- In a spring balancer on a robot arm, this part links the piston under the springs to the eye that the arm pulls.
- Datum: the lower pivot, with the balancer fully drawn in. The piston's seat is at z = 113 mm and the eye piece's at z = 664 mm; both are turned to suit.
- It leaves through a cap with an opening of 76 mm, which must also hold a plain bearing ring; a wiper sits above that.
- A fixed guide tube, 45 mm outside, stands inside it up to z = 604 mm and carries a bush at its top.
- The innermost spring has a bore of 98 mm.
- Stroke 320 mm; pull up to 8.3 kN.
- The part outside meets dust and spray, and is drawn back in at every stroke.
- Two per robot, 800 a year.

The rod has to slide on both its surfaces, over a guide tube inside and through a bearing ring outside, so it is a tube. An outside of 65 mm is a stock wiper size and leaves 5.5 mm a side in the cap's 76 mm opening for a bronze ring. It also clears the innermost spring by 16.5 mm. A bore of 54 mm leaves 4.5 mm round the guide tube, so only the bush touches.

The wall that remains is 5.5 mm, a section of 1,028 mm². At 8.3 kN that is 8 MPa, so ordinary S355 is ample and welds well to piston and eye piece.

I saw it to 551 mm from drawn tube, whose bore is smooth enough for the bush; its outside is ordered 1 mm over size, and the lowest 20 mm turned to 65 mm, to enter the piston's 65.3 mm socket. After welding, the outside is ground to 64.96 mm, and the weld at the eye piece flush with it, as chrome copies the surface beneath and a drawn one would wear the wiper. It is then hard-chromed, 20 µm, and polished: dirt that passes the wiper would score bare steel, and rust would ruin the wiper.

The part in CadQuery (millimetres):

```python
"""Piston rod."""

import cadquery as cq

PISTON_ROD_D = 65
PISTON_ROD_BORE = 54
PISTON = 103
ROD_END = 664

z0 = PISTON + 10
z1 = ROD_END

result = (
    cq.Workplane("XY", origin=(0, 0, z0))
    .circle(PISTON_ROD_D / 2)
    .circle(PISTON_ROD_BORE / 2)
    .extrude(z1 - z0)
)
```
